This pin joins a hydraulic cylinder to a landing leg of a seabed vehicle, and three are needed a year. The cylinder's eye is 50 mm wide with a 40 mm bronze bush; it sits between two steel bosses, bored 40 mm in line, whose inner faces are 54 mm and outer faces 214 mm apart, with a 3 mm pack of 40 × 50 mm rings and 0.4 mm of end play beyond one of them. On the other boss's outer face stands a block, 20.5 mm from the axis, which can stop the pin from turning; the load is 100 kN, or 121 kN when the relief valve opens, in seawater, and duplex stainless steel can't be had.

The load sets the material. If each boss bears on its first 20 mm, the pin bends with 60.5 × 24.5 = 1,480 N m at 121 kN. That is 239 MPa in a 39.82 mm shank. Quenched and tempered 42CrMo4 yields at 650 MPa or more. It rusts, so it gets nickel plating, and the shank is turned 0.18 mm under 40 mm to leave room for the plating and some play.

The pin should turn only in the bronze bush. Its head, 50 mm across and 8 mm thick, therefore has a flat 20 mm from the axis, which lies 0.5 mm from the block.

The shank is 217.4 mm long: 214 mm for the bosses, 3 mm for the rings and 0.4 mm of play. An M12 thread, 24 mm deep, in its end takes a bolt and cap. The cap tightens against the pin and not against the boss, so the play stays. A 1 mm chamfer leads the pin in.

The model, in CadQuery:

```python
"""Rod pin."""

import cadquery as cq

EYE_PIN = 40
EYE_GAP = 27
BOSS_L = 80
PIN_PLAY = 0.18
PIN_HEAD = 8
END_PLAY = 0.4
END_SHIM = 3


PITCH = {3: 0.5, 4: 0.7, 5: 0.8, 6: 1, 8: 1.25, 10: 1.5, 12: 1.75, 16: 2, 20: 2.5}
TAP_DRILL = {3: 2.5, 4: 3.3, 5: 4.2, 6: 5, 8: 6.8, 10: 8.5, 12: 10.2, 16: 14, 20: 17.5}


def drilled_depth(size, depth):
    """To the point of the drill under a blind thread."""
    return depth + 3 * PITCH[size] + 0.3 * TAP_DRILL[size]


def tapped_hole(size, depth):
    core, full = TAP_DRILL[size], depth + 3 * PITCH[size]
    return (
        cq.Workplane("XZ")
        .polyline([(0, 0), (size / 2, 0), (size / 2, -depth), (core / 2, -depth), (core / 2, -full), (0, -drilled_depth(size, depth))])
        .close()
        .revolve(360, (0, 0, 0), (0, 1, 0))
    )


PIN_THREAD = 24
ROD_GRIP = 2 * (EYE_GAP + BOSS_L)


def pin_blank(size, grip, shim=END_SHIM):
    """A headed pin about its middle. The flat on its head lies against a stop, so that only the bush turns."""
    head, end = -grip / 2, grip / 2 + shim + END_PLAY
    flat = (
        cq.Workplane("XY", origin=(size / 2, 0, head - PIN_HEAD))
        .box(size, 2 * size, PIN_HEAD, centered=(False, True, False))
    )
    shank = (
        cq.Workplane("XY", origin=(0, 0, head))
        .circle((size - PIN_PLAY) / 2)
        .extrude(end - head)
        .faces(">Z").edges().chamfer(1)
    )
    return (
        cq.Workplane("XY", origin=(0, 0, head - PIN_HEAD))
        .circle((size + 10) / 2)
        .extrude(PIN_HEAD)
        .faces("<Z").edges().chamfer(1)
        .cut(flat)
        .union(shank)
    )


grip = ROD_GRIP

blank = pin_blank(EYE_PIN, grip)
result = blank.cut(tapped_hole(12, PIN_THREAD).translate((0, 0, grip / 2 + END_SHIM + END_PLAY)))
```
